- The fixed core of a drone's motor: it holds the stator outside and the rotor's two bearings inside.
- 320 a year.
- Datum: the motor's mounting face, z along the shaft.
- Foot: a recess 80 mm across with its floor at z = 3. Four M6 screws come up through it on a 66 mm circle.
- Bearings: 25 × 47 × 12 mm, at z = 10 to 22 and z = 124 to 136. Their inner rings are separated by a spacer 30 mm across. The outer rings must not creep when warm.
- Stator: 110 mm bore, 28 mm long, from z = 70, bonded. Its coils begin at z = 61 and at a diameter of 117 mm.
- The rotor's bell turns just above z = 136.
- Loads: 64 N m of peak torque and about 730 N of thrust, in either direction along the shaft.
- Cooling air must pass along the inside of the stator.

Bearings and stator must share one axis, so this is a turned part in 6061-T6, made from bar in two chuckings. The mill then cuts the windows, and the flange is tapped in a jig.

A column 53 mm across joins everything. Its 43 mm bore leaves a shoulder for each outer ring, and the lower one has 0.1 mm of end play. The seats are 0.03 mm smaller than the rings, which are shrunk in with a retaining compound, because aluminium grows more than steel when warm. The squeeze alone is gone after 0.03 / (47 × 0.0000116) = 55 °C of warming, at about 75 °C; from there the compound, which is good for 180 °C, keeps the rings from creeping, so it must not be left out. Between the stator's seat and the upper bearing the column is thinned to 48 mm to save weight.

The foot flange is 13 mm thick, all of it thread for the M6 screws.

The stator rests on a 116 mm shoulder and is bonded to a disc over 11 mm of height. At 64 N m the glue sees 64,000 / (55 × π × 110 × 11) = 0.3 MPa. Six windows between 5 mm spokes let the air through.

The model, in build123d:

```python
"""Stator hub."""

import math
from build123d import *

MOUNT_PCD = 66
HUB_Z0, HUB_Z1, HUB_FLANGE_D, HUB_FLANGE_Z, HUB_COLUMN_D, HUB_WAIST_D, HUB_BORE = 3, 136, 80, 16, 53, 48, 43
HUB_DISC_Z0, HUB_DISC_Z1, HUB_SHOULDER_D = 67, 82, 116
BEARING_OD = 47
BEARING_W = 12
BEARING_Z0 = 10
END_PLAY = 0.1
BEARING_Z1 = HUB_Z1 - BEARING_W
BEARING_SEAT = BEARING_OD - 0.03  # P7 in aluminium; the rings are shrunk in with a retaining compound for 180 C
STATOR_ID = 110
STATOR_Z = 70
SPOKES = 6
DOWN = (Align.CENTER, Align.CENTER, Align.MAX)


def sin(degrees):
    return math.sin(math.radians(degrees))


def cos(degrees):
    return math.cos(math.radians(degrees))


def circle_of(diameter, count, start=45):
    return [(diameter / 2 * cos(start + 360 * k / count), diameter / 2 * sin(start + 360 * k / count)) for k in range(count)]


def drill(places, diameter, depth):
    with Locations(*places):
        Cylinder(diameter / 2, depth, align=DOWN, mode=Mode.SUBTRACT)


def turned(*profile):
    """A body of revolution about z from its half section (radius, z)."""
    with BuildPart() as p:
        with BuildSketch(Plane.XZ):
            Polygon(*profile, align=None)
        revolve(axis=Axis.Z)
    return p.part


def tube(diameter, bore, length):
    return turned((bore / 2, 0), (diameter / 2, 0), (diameter / 2, length), (bore / 2, length))


def spoked_windows(r0, r1, spoke, corner):
    with BuildSketch() as s:
        Circle(r1)
        Circle(r0, mode=Mode.SUBTRACT)
        with PolarLocations(r1 / 2 + 1, SPOKES):
            Rectangle(r1 + 2, spoke, mode=Mode.SUBTRACT)
        fillet(s.vertices(), corner)
    return s.sketch


def hub_profile():
    seat, flange, column, disc = BEARING_SEAT / 2, HUB_FLANGE_D / 2 - 0.02, HUB_COLUMN_D / 2, STATOR_ID / 2 - 0.03
    low, high = BEARING_Z0 + BEARING_W + END_PLAY, BEARING_Z1
    return [(seat + 0.5, HUB_Z0), (flange - 0.5, HUB_Z0), (flange, HUB_Z0 + 0.5), (flange, HUB_FLANGE_Z), (column, HUB_FLANGE_Z), (column, HUB_DISC_Z0), (HUB_SHOULDER_D / 2, HUB_DISC_Z0),
            (HUB_SHOULDER_D / 2, STATOR_Z), (disc, STATOR_Z), (disc, HUB_DISC_Z1 - 1), (disc - 1, HUB_DISC_Z1), (column, HUB_DISC_Z1), (column, HUB_Z1),
            (seat + 0.5, HUB_Z1), (seat, HUB_Z1 - 0.5), (seat, high), (HUB_BORE / 2, high), (HUB_BORE / 2, low), (seat, low), (seat, HUB_Z0 + 0.5)]


HUB_WAIST = (HUB_DISC_Z1 + 4, BEARING_Z1 - 4)


def hub_windows():
    return spoked_windows(HUB_COLUMN_D / 2 + 3, STATOR_ID / 2 - 4, 5, 6.5)


with BuildPart() as p:
    add(turned(*hub_profile()))
    with Locations((0, 0, HUB_WAIST[0])):
        add(tube(HUB_COLUMN_D + 1, HUB_WAIST_D, HUB_WAIST[1] - HUB_WAIST[0]), mode=Mode.SUBTRACT)
    extrude(Plane.XY.offset(HUB_DISC_Z0) * hub_windows(), HUB_DISC_Z1 - HUB_DISC_Z0, mode=Mode.SUBTRACT)
    drill([(x, y, HUB_FLANGE_Z) for x, y in circle_of(MOUNT_PCD, 4)], 6, HUB_FLANGE_Z - HUB_Z0)

result = p.part
```
